A helper needs something to pull, turn and leave parked on the end of a hub axle; two per machine, 400 a year. Take the axle's end face as datum. The end is threaded M16 × 1.5, and its nut has to go on and off with the knob in place; the nut's thread is 14.4 inside. In the face is an oblong pocket, 11.2 × 7.2 and 8.5 deep, and across it a second one only 0.5 deep. A 3.95 mm rod comes out of the middle to 10 beyond the face, with a hole for a 2 mm cross pin at 4. A spring draws the rod in with 12 N at rest and 25 N at its full stroke of 8.5. Home must hold the rod against turning, and parked must keep it at least 7 mm out. It meets sand, salt and wet hands.

The nut sets the size: nothing on the knob may exceed 14 mm. So I don't rely on friction for the grip. An 8.5 mm waist, 5.5 long, runs between a collar and a head of 14, and two fingertips hook behind the head to pull the 25 N.

The inner end is a tongue, 11 × 7 and 8 long. At home it fills the deep pocket and can't turn, while the collar rests on the axle's face. Pulled 8.5 it comes clear, turns by a quarter and drops into the shallow pocket. That parks the rod 7.5 mm out and keeps it from turning back by itself.

303 stainless would cut more freely, but the sulphur that makes it do so lets salt pit it. So the knob must be turned from 316, which cuts slower and stands the salt far better. The tongue is milled all round, not only on its flats: its ends need a radius of 3.5 to enter the rounded ends of the pocket. The pin's hole is reamed through the waist.

The part in build123d (millimetres):

```python
"""Release knob. At home, its tongue lies in the axle's pocket and its collar on the axle's end face, which is at z = 104 here; z points out of the axle."""

import math
from typing import NamedTuple
from build123d import *

PRESS = 0.02


class Turned(NamedTuple):
    """A piece round about z: its first face, the (diameter, far end) steps of its outside and its bore, and the (diameter, length) of a cone on the first face."""
    start: float
    outside: list
    bore: list = []
    edge: float = 0.5
    nose: tuple = ()


class Drilled(NamedTuple):
    """A drilled hole; depth is that of its full diameter."""
    at: tuple
    along: tuple
    d: float
    depth: float
    tap: float = 0
    tap_depth: float = 0
    sink: float = 0
    ream: bool = False
    flat: bool = False
    fine_pitch: float = 0


def sin(angle):
    return math.sin(math.radians(angle))


def cos(angle):
    return math.cos(math.radians(angle))


FRONT = (-1, 0, 0)
OUTER_END_W = 104
SUN_NECK = 3.4
SUN_HEAD_W = 53.5
SUN_PLAY = 0.3
RELEASE_CUP = 11
RELEASE_TAIL = 4
RELEASE_PIN = (2, 8)
TONGUE = (11, 7, 8)
TONGUE_W, KNOB_PIN_W, KNOB_END_W = OUTER_END_W - TONGUE[2], OUTER_END_W + 4, OUTER_END_W + 10
COUPLING_PINS = [(k * (SUN_NECK + RELEASE_PIN[0] + 0.4) / 2, SUN_HEAD_W - SUN_PLAY - RELEASE_PIN[0] / 2) for k in (-1, 1)]  # y and z of two pins at the rod's far end; the knob has no holes for them
RELEASE_PIN_HOLES = [Drilled((RELEASE_CUP / 2, y, w), FRONT, RELEASE_PIN[0] - PRESS, RELEASE_CUP + 1, ream=True) for y, w in COUPLING_PINS + [(0, KNOB_PIN_W)]]
RELEASE_KNOB = Turned(TONGUE_W, [(TONGUE[0], OUTER_END_W), (14, OUTER_END_W + 1.5), (8.5, KNOB_END_W - 3), (14, KNOB_END_W)], [(RELEASE_TAIL, KNOB_END_W)], 0.4)


def outline(corners):
    """A polygon of (x, y) or (x, y, corner radius)."""
    points, runs = [Vector(*c[:2]) for c in corners], []
    for k, corner in enumerate(corners):
        here = points[k]
        back, on = (points[k - 1] - here).normalized(), (points[(k + 1) % len(points)] - here).normalized()
        radius, half = corner[2] if len(corner) > 2 else 0, back.get_angle(on) / 2
        reach = radius * cos(half) / sin(half)
        runs.append((here + back * reach, here + (back + on).normalized() * (radius / sin(half) - radius), here + on * reach) if radius else (here,))
    edges = []
    for before, run in zip(runs[-1:] + runs, runs):
        if (run[0] - before[-1]).length > 1e-6:
            edges.append(Edge.make_line(before[-1], run[0]))
        if len(run) == 3:
            edges.append(Edge.make_three_point_arc(*run))
    face = Face(Wire(edges))
    return face if face.normal_at().Z > 0 else -face


def section(spec):
    """Half the section of a turned piece, as (radius, z), with its outer corners chamfered."""
    def steps(rows):
        ends = [spec.start] + [z for _, z in rows]
        return [(d / 2, z) for k, (d, _) in enumerate(rows) for z in ends[k:k + 2]]

    corners, points = steps(spec.outside) + steps(spec.bore or [(0, spec.outside[-1][1])])[::-1], []
    if spec.nose:
        corners[:1] = [(spec.nose[0] / 2, spec.start), (corners[0][0], spec.start + spec.nose[1])]
    for k, here in enumerate(corners):
        back, on = (Vector(*corners[(k + j) % len(corners)]) - Vector(*here) for j in (-1, 1))
        if here[0] > 0 and on.cross(back).Z > 0 and on.dot(back) == 0:
            size = min(spec.edge, back.length / 3, on.length / 3)
            points += [(here[0] + way.X * size, here[1] + way.Y * size) for way in (back.normalized(), on.normalized())]
        else:
            points.append(here)
    return points


def spin(points):
    """Revolves a half section of (radius, z) about z."""
    revolve(Plane.XZ * outline(points), Axis.Z)


def drill(rows):
    """Drills, taps and countersinks the piece; threads stand at their major diameter."""
    cutters = []
    for hole in rows:
        r = hole.d / 2
        mouth = [(r, 0)]
        if hole.tap:
            mouth = [(hole.tap / 2, 0), (hole.tap / 2, hole.tap_depth), (r, hole.tap_depth)]
        if hole.sink:
            mouth = [(hole.sink / 2, 0), (r, hole.sink / 2 - r)]
        shape = outline([(0, 0), *mouth, (r, hole.depth), (0, hole.depth + (0 if hole.flat else 0.6 * r))])
        cutters.append(Plane(hole.at, z_dir=hole.along).location * Solid.revolve(Plane.XZ * shape, 360, Axis.Z))
    if cutters:
        add(cutters, mode=Mode.SUBTRACT)


with BuildPart() as part:
    spin(section(RELEASE_KNOB))
    with BuildSketch(Plane.XY.offset(TONGUE_W)):
        Circle(TONGUE[0])
        SlotOverall(TONGUE[0] + 0.02, TONGUE[1], mode=Mode.SUBTRACT)
    extrude(amount=TONGUE[2], mode=Mode.SUBTRACT)
    drill(RELEASE_PIN_HOLES[-1:])

result = part.part
```
